This shaft joins a gearmotor to a rear wheel of a robotic mower. Take z outward from the housing's flange face.

- Gearmotor: a 12.04 mm socket with flats 9 apart, open from z -13 to 1.
- Two 6001 bearings (12 bore, 8 wide) at z 3 to 11 and 22 to 30. Nothing else locates the shaft endwise.
- A 12 mm lip seal at z 31 to 38.
- Wheel hub: steel, 12.06 mm bore with flats 9 apart, z 43 to 63, held by a washer and an M8 lock nut, together 10.8 high. A cap closes the space at z 76.5.

Torque peaks at 10 N m, at up to 60 rpm. A drop off a step puts 525 N on the wheel at z 48. The outer end sees wet grass and fertiliser. The wheel must come off for service. Two a mower, 120,000 a year.

Fertiliser and a running lip seal call for stainless; grade 303 cuts freely, which suits 120,000 turned parts.

The body is 12.01 mm, a light press in the bearings. Between them a 16 mm collar from z 11 to 22 locates both inner rings and takes thrust either way. The 525 N acts 22 mm beyond the outer bearing's centre: 11,550 N mm / 170 mm³ = 68 MPa.

Flats 8.85 apart drive both sockets, with the play taken off the shaft. At 10 N m each outer flat carries about 1,850 N on half its width, 4.06 x 19.3 mm, or 24 MPa on average.

The outer flats start at z 43, and their end is the shoulder against which the nut clamps the hub. They stop at z 62.3, short of the hub's face, so the washer bears on the hub and not on the shaft. An M8 thread behind a 6.2 mm relief runs to z 76.

The part in CadQuery (millimetres):

```python
"""Drive shaft."""

from math import radians, tan
import cadquery as cq

DRAFT = 1
TRACK = 400
HUB_IN = -5
DRIVE_X = 152
SHAFT_SEAT = 12.01
DRIVE_BEARINGS = (3, 22)
SHAFT_COLLAR = 16
SHAFT_FLATS = 8.85
SHAFT_IN = -12
SHAFT_THREAD = 62.3
SHAFT_END = 76
SHAFT_SHOULDER = TRACK / 2 + HUB_IN - DRIVE_X


def slope(height, angle=DRAFT):
    return abs(height) * tan(radians(angle))


first, second = DRIVE_BEARINGS
r, collar = SHAFT_SEAT / 2, SHAFT_COLLAR / 2
shaft = (
    cq.Workplane("XZ")
    .polyline([
        (0, SHAFT_IN), (r - 0.5, SHAFT_IN), (r, SHAFT_IN + 0.5),
        (r, first + 8), (collar, first + 8), (collar, second), (r, second),
        (r, SHAFT_THREAD - 0.5), (r - 0.5, SHAFT_THREAD),
        (3.1, SHAFT_THREAD), (3.1, SHAFT_THREAD + 2), (4, SHAFT_THREAD + 2),
        (4, SHAFT_END - 0.8), (3.2, SHAFT_END),
        (slope(2, 30), SHAFT_END), (0, SHAFT_END - 2),
    ])  # M8, with a centre hole
    .close()
    .revolve(360, (0, 0), (0, 1))
)
for z0, z1 in ((SHAFT_IN, 1), (SHAFT_SHOULDER, SHAFT_THREAD)):
    flats = (
        cq.Workplane("XY", origin=(0, 0, z0))
        .pushPoints([(0, SHAFT_FLATS / 2 + 1.5), (0, -SHAFT_FLATS / 2 - 1.5)])
        .rect(2 * r, 3)
        .extrude(z1 - z0)
    )
    shaft = shaft.cut(flats)

result = shaft
```
